High on each side of a driverless vehicle, a small laser scanner hangs on a bracket and looks for overhanging obstacles. An arm must carry the bracket and shelter the scanner from above. Datum: the side panel's face, level with the bracket's top face, on the arm's centreline.

- Panel: 1.5 mm sheet on a 12 mm steel post with two M6 threads, 20 mm up and 24 mm to each side.
- Bracket: two M4 threads in its top face, 26 and 56 mm out from the panel.
- Scanner: 50 mm wide, reaching 66 mm out. The arm must overhang it on its three free sides.
- Bracket and scanner together weigh 0.3 kg.
- Room: 150 mm out, 45 mm up.
- The panel behind is closed, so all fixing is done from outside.
- Indoor use. The same part should fit left and right; 300 a year.

Carrying 0.3 kg is easy; reaching the screws from outside shapes this part. It is a tray, open at the top, milled from 6061 flat bar: 125 mm out, 90 mm wide and 40 mm high. That overhangs the scanner by 59 mm in front and 20 mm on each side.

One pocket takes out most of the metal and leaves a 6 mm floor, 6 mm walls and a 14 mm root at the panel. Its corners have a 9 mm radius, so a stout cutter can clear the 34 mm depth.

The two M6 screws are laid in the pocket from above and go through the root. Matching 6.6 mm holes in the outer wall let a long key reach them in a straight line. Two 4.5 mm holes in the floor take the bracket's M4 screws. The arm is symmetrical about its centreline, so one part serves both sides.

CAD program (CadQuery, mm):

```python
"""Scanner arm. Origin: lower edge of the face that lies on the panel."""

import cadquery as cq

CLEAR = {3: 3.4, 4: 4.5, 5: 5.5, 6: 6.6, 8: 9, 10: 11, 12: 13.5}

out, w, h = 125, 90, 40
wall, r, root = 6, 9, 14
bracket = [(26, 0), (56, 0)]
screws = [(-24, 20), (24, 20)]

pocket = (
    cq.Workplane("XY", origin=((root + out - wall) / 2, 0, wall))
    .rect(out - wall - root, w - 2 * wall)
    .extrude(h - wall)
    .edges("|Z")
    .fillet(r)
)
bracket_holes = cq.Workplane("XY").pushPoints(bracket).circle(CLEAR[4] / 2).extrude(wall)
# the key passes through the outer wall
screw_holes = cq.Workplane("YZ").pushPoints(screws).circle(CLEAR[6] / 2).extrude(out)

arm = (
    cq.Workplane("XY")
    .box(out, w, h, centered=(False, True, False))
    .cut(pocket)
    .cut(bracket_holes)
    .cut(screw_holes)
)

result = arm
```
